This gear makes the first reduction in a small servo, 5.2 to 1 from the motor, and drives the next wheel at 3.8 to 1. Datum: the gear's axis, z = 0 at its underside.

- Shaft: fixed hardened pin, 1.0 mm. The gear turns on it at about 4,000 rpm.
- Motor pinion: brass, 9 teeth, module 0.2, 2.38 over the tips, 5.6 away, z = -0.1 to 1.4. It gives 1.15 mN m stalled.
- Next wheel: 38 teeth, module 0.25, 9.8 over the tips, 6.0 away on the opposite side, z = 1.2 to 2.2.
- Below: a 2.8 mm support round the pin at z = -0.05. The deck lies at z = -0.2, with a groove 0.15 deeper out to radius 3.1.
- Above: another gear at z = 2.65.
- Round it: a 10.3 mm room.

It runs greased, in damp air. 200,000 a year.

The ratios fix the teeth: 47 on the wheel and 10 on the pinion, moulded as one piece. The wheel is 9.65 mm over its tips and 0.8 mm thick. The pinion is 3.2 mm over its tips and rises to 2.6 mm, just under the gear above.

At stall the pinion passes about 5.3 mN m after friction, or 4.2 N at its teeth. Over the mating 1.0 mm face at module 0.25, with a form factor of 0.53, that is 32 MPa. Damp PA6 yields at about 45, so plain nylon will do.

The pinion's teeth are shifted outward by 0.45 of a module, which leaves a 0.52 mm rim round the 1.04 mm bore. The wheel meshes with 0.06 mm of backlash, because nylon swells in damp air. The moulding gate sits in a dimple 0.25 mm deep at radius 2.4, so what is left of it runs over the deck's groove.

The part in FreeCAD (millimetres):

```python
"""First gear."""

import math
import FreeCAD as App
import Part
from FreeCAD import Vector


class Stage:
    def __init__(self, module, pinion, wheel, centres, way, shift, pinion_d, wheel_d, backlash):
        self.module = module
        self.pinion = pinion
        self.wheel = wheel
        self.centres = centres
        self.way = way
        self.shift = shift
        self.pinion_d = pinion_d
        self.wheel_d = wheel_d
        self.backlash = backlash


STAGES = [
    Stage(0.2, 9, 47, 5.6, 0, 0.5, 2.38, 9.65, 0.06),
    Stage(0.25, 10, 38, 6.0, 0, 0.45, 3.2, 9.8, 0.06),
    Stage(0.3, 9, 30, 6.0, 180, 0.7, 3.63, 9.58, 0.05),
    Stage(0.35, 8, 25, 6.0, 0, 0.6, 3.8, 9.65, 0.04),
]
PRESSURE_ANGLE, TIP_CLEAR = 20, 0.06
ROOT_ROUND = 0.25  # the root arc's least depth, in modules
LEAD_IN = 0.3
PIN_D = 1.0
RUN = 0.04  # on the diameter, nylon on ground steel
FIRST_Z = (15.7, 16.5, 18.3)
DIMPLE_D, DIMPLE_H = 1.4, 0.25
FIRST_GATE = 2.4


def polar(radius, degrees):
    return Vector(radius * math.cos(math.radians(degrees)), radius * math.sin(math.radians(degrees)), 0)


def lead_in(d, x, y, z, way, size=LEAD_IN):
    """The cone that opens the mouth of a hole at z; way is 1 for a hole that runs up from there."""
    return Part.makeCone(d / 2 + size * 0.6, d / 2, size, Vector(x, y, z), Vector(0, 0, way))


def involute(angle):
    return math.tan(angle) - angle


def spline(points):
    curve = Part.BSplineCurve()
    curve.interpolate(points)
    return curve.toShape()


def gear_outline(stage, pinion):
    """Involute teeth. A pinion has a tooth toward its wheel, and the wheel a gap toward the pinion."""
    alpha, all_teeth = math.radians(PRESSURE_ANGLE), stage.pinion + stage.wheel
    working = math.acos(stage.module * all_teeth / 2 * math.cos(alpha) / stage.centres)
    both_shifts = (involute(working) - involute(alpha)) * all_teeth / (2 * math.tan(alpha))
    if pinion:
        teeth, shift, tip, mate_tip = stage.pinion, stage.shift, stage.pinion_d / 2, stage.wheel_d / 2
    else:
        teeth, shift, tip, mate_tip = stage.wheel, both_shifts - stage.shift, stage.wheel_d / 2, stage.pinion_d / 2
    base, root, pitch = stage.module * teeth / 2 * math.cos(alpha), stage.centres - mate_tip - TIP_CLEAR, 360 / teeth
    # The backlash comes off the wheel, which leaves the pinion's teeth their full tips
    thickness = math.pi / 2 + 2 * shift * math.tan(alpha) - (0 if pinion else stage.backlash / stage.module)

    def half_angle(radius):
        return math.degrees(thickness / teeth + involute(alpha) - involute(math.acos(min(base / radius, 1))))

    # Under its base circle a pinion's flank runs radially to the root's arc
    start = max(base, root + ROOT_ROUND * stage.module)
    foot, foot_angle = root + ROOT_ROUND * stage.module if pinion else start, half_angle(start)
    flank = [(r, half_angle(r)) for r in (start + (tip - start) * f for f in (0, 0.15, 0.4, 0.7, 1))]
    edges = []
    for k in range(teeth):
        middle = stage.way + k * pitch + (0 if pinion else 180 + pitch / 2)
        rising, falling = [polar(r, middle - a) for r, a in flank], [polar(r, middle + a) for r, a in flank]
        if start > foot:
            edges.append(Part.LineSegment(polar(foot, middle - foot_angle), rising[0]).toShape())
        edges.append(spline(rising))
        edges.append(Part.Arc(rising[-1], polar(tip, middle), falling[-1]).toShape())
        edges.append(spline(falling[::-1]))
        if start > foot:
            edges.append(Part.LineSegment(falling[0], polar(foot, middle + foot_angle)).toShape())
        edges.append(Part.Arc(
            polar(foot, middle + foot_angle),
            polar(root, middle + pitch / 2),
            polar(foot, middle + pitch - foot_angle),
        ).toShape())
    return Part.Face(Part.Wire(edges))


def gate_dimple(x):
    return Part.makeCone(DIMPLE_D / 2, DIMPLE_D / 2 - DIMPLE_H / 5, DIMPLE_H, Vector(x, 0, 0))


stage = 0
heights = FIRST_Z
shaft_d = PIN_D
gate_x = FIRST_GATE

under, wheel_top, top = heights
wheel = gear_outline(STAGES[stage], False).extrude(Vector(0, 0, wheel_top - under))
pinion = gear_outline(STAGES[stage + 1], True).extrude(Vector(0, 0, top - under))
gear = wheel.fuse(pinion).removeSplitter()
gear = gear.cut(Part.makeCylinder((shaft_d + RUN) / 2, top - under))
gear = gear.cut(lead_in(shaft_d + RUN, 0, 0, 0, 1))
gear = gear.cut(gate_dimple(gate_x))

result = gear
Part.show(result)
```
